Needed: 30,000 a year of the cover that closes the right wheel housing of a robot vacuum cleaner and keeps floor dust out of the body. Datum: the arm's pivot line at the motor's front face; x rearward, y down, z outboard, in mm.
- Housing's open face at z 19.5, from x −19.1 to 95 and y −35.3 to 19.3. Three spigots, 4 across and 1 high, tapered 8 degrees a side, take 2.2 screws at (88.5, −27), (−14.5, −30.7) and (−15.4, 15.6).
- The arm's outer stub, 7.8 across, runs on the pivot line from z 17 to 23.5 and loads this part with 15 N.
- Wheel: 65 across, z 19.5 to 36.5, axle at x 59.5. It swings down 22 degrees through an open underside.
- There the arm must stop, under 10 N. Its lug has a 4.5 radius round (0, −24.5) when raised, and lies at z 15 to 17.
- A cable holder starts at z 42.

One ABS moulding does three jobs: hood, bearing and stop.

The hood follows the tyre at a radius of 33.5 mm, 0.8 to 1 mm clear with the draft, and 1.2 at the wheel's side. As the arm drops 22 degrees the axle moves forward by 59.5 × (1 − cos 22°) = 4.3 mm, so the hood's front flares out by 14 degrees. Two tapered lips frame the open underside, so the mould's halves shut on leaning edges.

The bearing is a blind 8.05 mm bore in a boss 12 across. Its pressure is 15 / (7.8 × 6.3) = 0.3 MPa, which needs no bush. Its closed end keeps dust out.

For the stop, a 6 mm post stands 7.5 mm from the lug's lowered centre, which is the two radii together. It reaches in to z 15.2, over 1.8 mm of the lug's thickness but clear of the case behind. Tapered sockets over the three spigots centre the cover, so the bearing lines up before the screws go in.

The model, in build123d:

```python
"""Right wheel cover."""

import math
from build123d import *

WALL = 2
DRAFT = 0.6  # degrees
SHUT_OFF = 3.5  # degrees: the lean of an edge along which the mould's halves shut on each other
INSIDE_R, ROOT_R = WALL / 2, WALL / 4  # inside corners between walls, and roots of ribs
SMALL_CLEAR = 2.4
MODULES, PINION_TEETH, WHEEL_TEETH = (0.5, 0.6, 0.7, 0.8), 12, (30, 34, 36, 34)
GEAR_X = [sum(m * (PINION_TEETH + n) / 2 for m, n in zip(MODULES[:k], WHEEL_TEETH)) for k in range(5)]
CASE_H = 15
WHEEL_W = 17
WHEEL_Z = 19.5
ARM = GEAR_X[4]
DROP = 22
LUG_Y = 24.5
LUG_R = 4.5
STUB_D = 7.8
POD_X, POD_Y, POD_Z, POD_LIP = (-19.1, 95), (-19.3, 35.3), (-6, WHEEL_Z), 1.8  # the wheel housing
POD_SCREWS = [(88.5, 27), (-14.5, 30.7), (-15.4, -15.6)]
SPIGOT = (4, 1)
HOOD_Z, HOOD_FLARE = WHEEL_Z + WHEEL_W + 1.2, 14  # the inside of the cover's hood
LUG_DROPPED = (LUG_Y * math.sin(math.radians(DROP)), LUG_Y * math.cos(math.radians(DROP)))
CUT = Mode.SUBTRACT
KEEP = Mode.INTERSECT


def polar(r, degrees, centre=(0, 0)):
    return centre[0] + r * math.cos(math.radians(degrees)), centre[1] + r * math.sin(math.radians(degrees))


def discs(d, centres=((0, 0),)):
    with BuildSketch() as sketch:
        with Locations(*centres):
            Circle(d / 2)
    return sketch.sketch


def pad(x0, x1, y0, y1, r=0):
    """A rectangle between its edges; r is the corner radius, or a pair for the lower and upper corners."""
    with BuildSketch() as sketch:
        with Locations(((x0 + x1) / 2, (y0 + y1) / 2)):
            Rectangle(abs(x1 - x0), abs(y1 - y0))
        for end, radius in zip((0, -1), r if isinstance(r, tuple) else (r, r)):
            if radius:
                fillet(sketch.vertices().group_by(Axis.Y)[end], radius)
    return sketch.sketch


def tile(w, h, centre=(0, 0), r=0):
    return pad(centre[0] - w / 2, centre[0] + w / 2, centre[1] - h / 2, centre[1] + h / 2, r)


def section(*points):
    """A closed outline; a pair of points in place of one is an arc through the first to the second."""
    edges, last = [], points[0]
    for point in (*points[1:], points[0]):
        if isinstance(point[0], tuple):
            edges.append(Edge.make_three_point_arc(last, *point))
            last = point[1]
        elif point != last:
            edges.append(Edge.make_line(last, point))
            last = point
    with BuildSketch() as sketch:
        make_face(edges)
    return sketch.sketch


def rise(sketch, z0, z1, draft=DRAFT, mode=Mode.ADD, on=Plane.XY):
    """Extrudes the outline from z0 to z1, narrowing by the draft on the way."""
    faces = [f if (f.normal_at().Z > 0) == (z1 > z0) else -f for f in sketch.faces()]
    return extrude([on.location * Pos(Z=z0) * f for f in faces], abs(z1 - z0), taper=draft, mode=mode)


def plate(sketch, z0, z1, mode=Mode.ADD, on=Plane.XY):
    return rise(sketch, z0, z1, 0, mode, on)


def holes(d, centres, z0, z1, on=Plane.XY):
    return plate(discs(d, centres), z0, z1, CUT, on)


def level(edges, z):
    """Those of the edges that lie flat at the height z."""
    return edges.filter_by(lambda edge: all(abs((edge @ t).Z - z) < 0.01 for t in (0, 0.5, 1)))


def lead_in(d, centres, z, into, size=0.3):
    """Chamfers the mouths of holes that run from z in the direction into (1 or -1)."""
    rise(discs(d + 2 * size + 0.2, centres), z - 0.1 * into, z + into * (size + 0.05), 45, CUT)


def open_room(outline, z):
    """A room from the joint face to z. Two tapered lips frame its open lower side, so that the mould's halves shut on leaning edges."""
    with BuildPart() as lips:
        rise(pad(-200, 200, -200, POD_Y[0] + POD_LIP), z, POD_Z[1])
        rise(outline, POD_Z[1], z, SHUT_OFF + 1, CUT)
    with BuildPart() as room:
        rise(outline, POD_Z[1], z)
        fillet(level(room.edges(), z), INSIDE_R)
        add(lips.part, mode=CUT)
    return room.part


def wheel_hood(grow, low):
    """Its front flares out where the wheel swings down."""
    r = POD_Y[1] - 1.8 + grow
    x, y = polar(r, 180 - HOOD_FLARE, (ARM, 0))
    return section((ARM + r, low), (ARM + r, 0), ((ARM, r), (x, y)), (x - (y - low) * math.tan(math.radians(HOOD_FLARE)), low))


def hood_room():
    return open_room(wheel_hood(0, POD_Y[0] - 5), HOOD_Z)


def make_left_wheel_cover():
    z0, z1, room = POD_Z[1], HOOD_Z, hood_room()
    stop = [polar(LUG_R + 2.98, -DROP, LUG_DROPPED)]
    with BuildPart() as cover:
        plate(tile(300, 300), z0, z0 + WALL)
        rise(wheel_hood(1.7, POD_Y[0] - 5), z0 + WALL, z1 + 1.8)
        fillet(level(cover.edges(Select.LAST), z0 + WALL), INSIDE_R)
        fillet(level(cover.edges(), z1 + 1.8), INSIDE_R + 1.7)
        add(room, mode=CUT)
        rise(pad(*POD_X, *POD_Y, (0, 7)), z0, z1 + WALL, mode=KEEP)
        plate(discs(12), CASE_H + WALL + 0.2, z0)  # bearing of the outer trunnion
        rise(discs(12), z0 + WALL, z0 + 6)
        fillet(level(cover.edges(Select.LAST), z0 + WALL), ROOT_R)
        rise(discs(STUB_D + 0.25), CASE_H + WALL + 0.2, z0 + 4.4, mode=CUT)
        lead_in(STUB_D + 0.25, [(0, 0)], CASE_H + WALL + 0.2, 1)
        rise(discs(6, stop), z0, CASE_H + 0.2)  # the arm's lower stop
        rise(discs(3, stop), z0 + WALL, CASE_H + 1.7, mode=CUT)
        plate(discs(6, POD_SCREWS), z0 + WALL, z0 + WALL + SPIGOT[1])
        rise(discs(SPIGOT[0] + 0.1, POD_SCREWS), z0, z0 + SPIGOT[1] + 0.05, 8, CUT)
        holes(SMALL_CLEAR, POD_SCREWS, z0, z0 + WALL + SPIGOT[1])
    return cover.part


piece = make_left_wheel_cover()

with BuildPart() as other:
    add(piece)
    mirror(about=Plane.XZ, mode=Mode.REPLACE)

result = other.part
```
